- A switch box's door must stay shut while the switch is ON. This lever on the door is what the box's interlock hook blocks; turning it 30° anticlockwise, seen from the front, must free the door.
- Datum: its pivot axis; x right, z up, in mm, in the rest position.
- Pivot: a 7 mm pin with two flats 5 apart, facing left and right; a screwdriver turns it.
- A fixed plate lies 0.2 in front, from x -10 to 17. It carries two 4 mm pins: a stop at (1.3, -14.9) and a spring anchor at (11, -30).
- The return spring is 30 long between pins and pulls 12 N.
- Hook: x 21 to 24, in front of the lever. Its top is at z -8 in OFF and z 0.3 in ON.
- Pulling the locked door presses the hook rearward on the lever with 275 N.
- 2,000 a year, used indoors.

The hook rises from z -8 to 0.3, so I put the tongue's lower edge at z -5. That leaves 3 mm free in OFF and 5.3 mm of overlap in ON. Turned by 30°, the edge lifts about 6 mm clear of the raised hook. The tongue runs to x 29, 5 mm past the hook.

A flat piece does all this, so it is laser-cut from 4 mm S355 steel, drilled and zinc plated. The weakest section is at the spring pin's hole, where 8.1 mm of height remains: 275 x 11.5/(8.1 x 4²/6) = 146 MPa, well below yield.

The body extends left to x -13. When the hook pushes the tongue back, this side bears on the plate and keeps the lever from tipping on its pin.

A curved slot of 15 mm radius runs over the stop pin and ends the turn both ways. The spring pin sits at (11, 0), straight above its anchor, so the spring pulls the tongue down again. The flatted hole makes lever and pin turn together.

The model, in CadQuery:

```python
"""Catch."""

import math

import cadquery as cq

CRANK_T = 4
PIN_D = 4
PLAY = 0.2
DEFEAT_SHANK = 7
DEFEAT_FLATS = 5
DEFEAT_TURN = 30
CATCH_STOP = (15, 275)
CATCH_PIN = (11, 0)


def outline(points, r):
    return (
        cq.Workplane("XZ").polyline(points).close().extrude(-CRANK_T)
        .edges("|Y").fillet(r)
    )


def flatted_hole(d, flats):
    flat = cq.Workplane("XZ").rect(flats + 0.1, 2 * d).extrude(-CRANK_T)
    return cq.Workplane("XZ").circle(d / 2 + 0.05).extrude(-CRANK_T).intersect(flat)


def polar(r, angle):
    a = math.radians(angle)
    return (r * math.cos(a), r * math.sin(a))


def arc_slot(r, start, sweep, width):
    inner, outer = r - width / 2, r + width / 2
    middle, end = start + sweep / 2, start + sweep
    return (
        cq.Workplane("XZ")
        .moveTo(*polar(outer, start))
        .threePointArc(polar(outer, middle), polar(outer, end))
        .tangentArcPoint(polar(inner, end), relative=False)
        .threePointArc(polar(inner, middle), polar(inner, start))
        .tangentArcPoint(polar(outer, start), relative=False)
        .close()
        .extrude(-CRANK_T)
    )


result = (
    outline([(-8, 8), (6, 8), (29, 4), (29, -5), (7, -5), (7, -21), (-13, -21)], 2)
    .cut(flatted_hole(DEFEAT_SHANK, DEFEAT_FLATS))
    .cut(cq.Workplane("XZ").moveTo(*CATCH_PIN).circle(PIN_D / 2).extrude(-CRANK_T))
    .cut(arc_slot(CATCH_STOP[0], CATCH_STOP[1] - DEFEAT_TURN, DEFEAT_TURN, PIN_D + PLAY))
)
```
